- Outdoor control cabinet: a fan blows air, and in rain some spray, toward the electronics. This piece stops the spray and lets the air go round it.
- It is held by the upright back wall of a drip gutter, which has two 4.5 mm holes, 90 mm apart. Datum: midway between them, on the wall's fan side. The wall's other side is reachable with a tool.
- Fan outlet: 114 mm in diameter, in a frame 120 mm square, centred 40 mm above and 30 mm in front of the datum. It leans, so that the fan's upper edge comes within 13 mm of the wall's plane.
- Gutter: floor 17.5 mm below the datum, side walls 74 mm to the left and right.
- Load: only the air stream, up to 185 m³/h.
- Must come off to change the fan. 60 a year.

Spray flies straight and air turns corners, so a flat plate across the outlet separates them. The plate is DC01 sheet, 2 mm thick, laser-cut, folded and powder-coated.

Its flat is 132 mm wide and 117 mm high. It reaches 13 mm below the screws, 4.5 mm clear of the gutter's floor, so that water drips off into the gutter.

Both sides are folded toward the fan and stand 10 mm proud of the wet face. They keep water from creeping round the edge, and stiffen the plate. Over the folds it is 140 mm wide, which leaves 4 mm to each gutter wall. The fan is narrower than the space between the folds, so its near upper edge doesn't touch them.

Two 5.4 mm holes take pressed-in M4 nuts. The screws then go in from the gutter's dry side, with nothing to hold in front of the fan.

The model, in build123d:

```python
"""Baffle: z runs up and the fan lies toward -y. The brief's datum is at (0, -357, 272)."""

from build123d import *

SIDES = (-1, 1)
SHEET = 2
BEND_R = 2
CLINCH_HOLE = 5.4
BAFFLE_OUT, BAFFLE_Z, BAFFLE_W, BAFFLE_H, BAFFLE_LIP = 359, 259, 132, 117, 8  # each fan blows at a baffle, which catches the spray; the air leaves round its lips
BAFFLE_SCREWS, BAFFLE_SCREW_UP = 90, 13


def both_sides(points):
    return [*points, *[(-x, y) for x, y in reversed(points)]]


def sheet(plane, points):
    with BuildSketch(plane) as flat:
        Polygon(*points, align=None)
    return extrude(flat.sketch, SHEET, dir=plane.z_dir)


def bend(plane, a, b, angle):
    """A bend against the plane's z, here toward the fan, along the edge from a to b, with the sheet to its right. Gives the plane of the next flange."""
    start, end = plane.from_local_coords(a), plane.from_local_coords(b)
    thick, axis = plane.z_dir * SHEET, Axis(end - plane.z_dir * BEND_R, start - end)
    revolve(Face(Wire.make_polygon([start, end, end + thick, start + thick])), axis, angle)
    return Plane(Pos(axis.position) * Location((0, 0, 0), axis.direction, angle) * Pos(-axis.position) * plane.location)


BAFFLE_FACE = Plane(origin=(0, -BAFFLE_OUT, BAFFLE_Z), x_dir=(-1, 0, 0), z_dir=(0, 1, 0))  # its wet face; y runs up
BAFFLE_HOLES = [BAFFLE_FACE.location * Pos(side * BAFFLE_SCREWS / 2, BAFFLE_SCREW_UP, SHEET) for side in SIDES]

half = BAFFLE_W / 2
with BuildPart() as baffle:
    sheet(BAFFLE_FACE, both_sides([(half, 0), (half, BAFFLE_H)]))
    for side in SIDES:
        root, tip = side * half, side * (half + BAFFLE_LIP)
        sheet(bend(BAFFLE_FACE, *[(root, BAFFLE_H), (root, 0)][::side], 90), [(root, 0), (tip, 0), (tip, BAFFLE_H), (root, BAFFLE_H)])
    with Locations(*BAFFLE_HOLES):
        Hole(CLINCH_HOLE / 2, SHEET)

result = baffle.part
```
